Close the front of a 13.8 bar indoor air cylinder, guide its 12.66 mm rod, take a 1/8-27 NPT side port and stop the piston against 790 N; 5,000 a year, at most 56 mm across. From the outer face, four 8 mm posts and the piston's stop land at 12.7 mm, a 28 mm tube with a 1.5 mm O-ring round it enters to 7.95 mm, 1.6 mm of spring washers (21 to 27.9 mm across) press on its end, and the piston's skirt, 19.4 mm inside, passes the stop by 3.5 mm. Two 15.89 mm bushings, 5 mm long, are pressed in with a 1.78 mm O-ring between them; #4-40 socket screws for the posts sit on a 39.6 mm circle, 22.5° from the port, and #6 mounting screws on a 42.9 mm circle at 45°, all heads below the outer face.

Everything meets within 12.7 mm of depth, so I turn a 50.6 mm disc from 6061-T6 bar, mill its holes and anodise it. Tube seat, seal groove and rod bore are cut in one chucking to keep the rod in line with the tube.

The 28.1 mm seat ends 6.35 mm from the outer face, where the washers rest. A 30.5 mm groove squeezes the tube's O-ring by 17 %. In the middle stands an 18.8 mm boss, 0.3 mm clear of the skirt all round, and its end stops the piston: 790 N on 65 mm² is 12 MPa. Its straight 15.85 mm bore grips the bushings by 0.04 mm, and the gap between them serves as the rod seal's groove.

The port is drilled 9 mm deep. A 4.2 mm passage goes on inward, and half of it opens below the washers, into the chamber. The mounting counterbores leave 0.65 mm of rim.

The model, in FreeCAD:

```python
"""Front cap."""

import FreeCAD as App
import Part
from FreeCAD import Vector

EDGE = 0.3                                      # edge break
CAP_D, CAP_T = 50.6, 12.7
HOLES = 4                                       # in each pattern
MOUNT_PCD, MOUNT_ANGLE = 42.9, 45               # mounting holes for #6 socket screws
MOUNT_D, MOUNT_CBORE, MOUNT_DEPTH, MOUNT_BREAK = 3.9, 6.4, 3.8, 0.1
TIE_PCD, TIE_ANGLE = 39.6, 22.5                 # for the spacers' screws
TIE_D, TIE_CBORE, TIE_DEPTH, TIE_BREAK = 3.1, 5.0, 3.2, 0.2
FLOOR, FLOOR_R, POCKET_D = 4, 0.8, 26.6         # air room beyond the tube's end; FLOOR_R is how far the passage breaks into it
SHOULDER = CAP_T / 2                            # the wave washers rest on it
GLAND_D, GLAND_Z, GLAND_W = 30.5, 9.5, 2        # groove of the tube seal
HOUSING_D, HOUSING_BREAK = 15.85, 0.3           # reamed just under 5/8 in for the bushings
BOSS_D = 18.8                                   # round the bushings; its end stops the piston
PORT_D = 10.24
PORT_TAPER = 1 / 16
PORT_Z, PORT_DRILL, PORT_DEPTH = CAP_T / 2, 8.7, 9
PORT_THREAD = 7.4                               # full form; no room for a taper tap's tip, so single-pointed
PORT_END_D = PORT_D - PORT_TAPER * PORT_THREAD  # cut on the taper, but drawn plain at this small end
PASSAGE_D = 4.2                                 # from the port's floor past the tube's end
PASSAGE_DEPTH = (CAP_D - POCKET_D) / 2 + FLOOR_R
TUBE_D = 28                                     # drawn tube; its outside is not machined
SEAT_D = TUBE_D + 0.1

X_AXIS = Vector(1, 0, 0)
Z_AXIS = Vector(0, 0, 1)


def revolved(points, axis):
    """Solid of the closed profile turned about an axis through the origin."""
    profile = Part.Face(Part.makePolygon(points + points[:1]))
    return profile.revolve(Vector(0, 0, 0), axis, 360)


def cap(tie_angle):
    """The cap without its boss and rod bore: tube seat, seal groove, both hole patterns and the port."""
    disc = revolved([
        Vector(0, 0, 0),
        Vector(CAP_D / 2 - EDGE, 0, 0),
        Vector(CAP_D / 2, 0, EDGE),
        Vector(CAP_D / 2, 0, CAP_T - EDGE),
        Vector(CAP_D / 2 - EDGE, 0, CAP_T),
        Vector(SEAT_D / 2 + EDGE, 0, CAP_T),
        Vector(SEAT_D / 2, 0, CAP_T - EDGE),
        Vector(SEAT_D / 2, 0, SHOULDER),
        Vector(POCKET_D / 2, 0, SHOULDER),
        Vector(POCKET_D / 2, 0, FLOOR),
        Vector(0, 0, FLOOR),
    ], Z_AXIS)
    gland = Part.makeCylinder(GLAND_D / 2, GLAND_W, Vector(0, 0, GLAND_Z))
    disc = disc.cut(gland)

    for pcd, angle, d, cbore, depth, edge in (
        (MOUNT_PCD, MOUNT_ANGLE, MOUNT_D, MOUNT_CBORE, MOUNT_DEPTH, MOUNT_BREAK),
        (TIE_PCD, tie_angle, TIE_D, TIE_CBORE, TIE_DEPTH, TIE_BREAK),
    ):
        hole = revolved([
            Vector(0, 0, 0),
            Vector(cbore / 2 + edge, 0, 0),
            Vector(cbore / 2, 0, edge),
            Vector(cbore / 2, 0, depth),
            Vector(d / 2, 0, depth),
            Vector(d / 2, 0, CAP_T),
            Vector(0, 0, CAP_T),
        ], Z_AXIS).translated(Vector(pcd / 2, 0, 0))
        for i in range(HOLES):
            disc = disc.cut(hole.rotated(Vector(0, 0, 0), Z_AXIS, angle + i * 360 / HOLES))

    port = revolved([
        Vector(0, 0, 0),
        Vector(0, PORT_D / 2, 0),
        Vector(-(PORT_D - PORT_END_D) / 2, PORT_END_D / 2, 0),
        Vector(-PORT_THREAD, PORT_END_D / 2, 0),
        Vector(-PORT_THREAD, PORT_DRILL / 2, 0),
        Vector(-PORT_DEPTH, PORT_DRILL / 2, 0),
        Vector(-PORT_DEPTH, PASSAGE_D / 2, 0),
        Vector(-PASSAGE_DEPTH, PASSAGE_D / 2, 0),
        Vector(-PASSAGE_DEPTH, 0, 0),
    ], X_AXIS).translated(Vector(CAP_D / 2, 0, PORT_Z))
    return disc.cut(port)


boss = Part.makeCylinder(BOSS_D / 2, CAP_T)
housing = revolved([
    Vector(0, 0, 0),
    Vector(HOUSING_D / 2 + HOUSING_BREAK, 0, 0),
    Vector(HOUSING_D / 2, 0, HOUSING_BREAK),
    Vector(HOUSING_D / 2, 0, CAP_T - HOUSING_BREAK),
    Vector(HOUSING_D / 2 + HOUSING_BREAK, 0, CAP_T),
    Vector(0, 0, CAP_T),
], Z_AXIS)
front = cap(TIE_ANGLE).fuse(boss).cut(housing).removeSplitter()

result = front
Part.show(result)
```
